Please design the adjusting needle for an oil damper. Each damper has two, so 600 a year.

Depths are from the block's front face. The bore is 6 mm wide down to 5.2 mm, then M4 x 0.5 down to 10.4, then 3.5 mm clear down to 14.3, where a 2 mm hole begins. Oil at up to 250 bar comes out of that hole and leaves sideways through the clear part.

A technician sets the needle from the front with a small screwdriver, through a 4.5 mm hole in a cover. It must go from shut to at least 0.2 mm² open, finely enough to feel each quarter turn. It must not leak, nor drift while the wearer walks. The head of a screw beside the bore overlaps its mouth, and nothing may stand out past the face in normal use.

Fine flow control in a 2 mm hole calls for a slim taper and a fine thread. The tip grows from 1.9 to 2.1 mm over 2.9 mm, about 2° a side. One turn of 0.5 mm then opens about 0.11 mm², and two and a half turns cover the range from shut to 0.27 mm².

It is turned from 303 stainless in one chucking, so tip, thread and head share an axis; then the head is slotted, 1 mm wide and deep.

The head fills the 6 mm bore and carries an O-ring in a 4.4 mm groove. The ring is squeezed by a fifth: it seals, and its friction keeps the setting. Pressure on the tip is only 25 MPa × 3.14 mm² = 79 N, which the M4 thread bears easily.

The head lies 1 mm below the face at half a turn open. Two more turns bring it against the neighbouring screw's head, so it can't be wound out by mistake.

The model, in CadQuery:

```python
"""Throttle."""

import cadquery as cq

RUN_FIT = 0.04

SLOT_W, SLOT_DEPTH = 1, 1
TOP = -1
LAND_R = (6 - RUN_FIT) / 2

# Half section as (radius, z), with its chamfers drawn out
THROTTLE = [
    (0, -15.5),
    (0.95, -15.5),
    (1.05, -12.6),
    (1.05, -9.4),
    (2 - 0.4, -9.4),
    (2, -9.4 + 0.4),
    (2, -5.6),
    (1.6, -5.6),
    (1.6, -4.6),
    (LAND_R, -4.6),
    (LAND_R, -4),
    (2.2, -4),
    (2.2, -2.6),
    (LAND_R, -2.6),
    (LAND_R, TOP - 0.2),
    (LAND_R - 0.2, TOP),
    (0, TOP),
]

piece = cq.Workplane("XZ").polyline(THROTTLE).close().revolve(360, (0, 0), (0, 1))

# Slot across the top
result = (
    piece.faces(">Z")
    .workplane(origin=(0, 0, TOP))
    .rect(20, SLOT_W)
    .cutBlind(-SLOT_DEPTH)
)
```
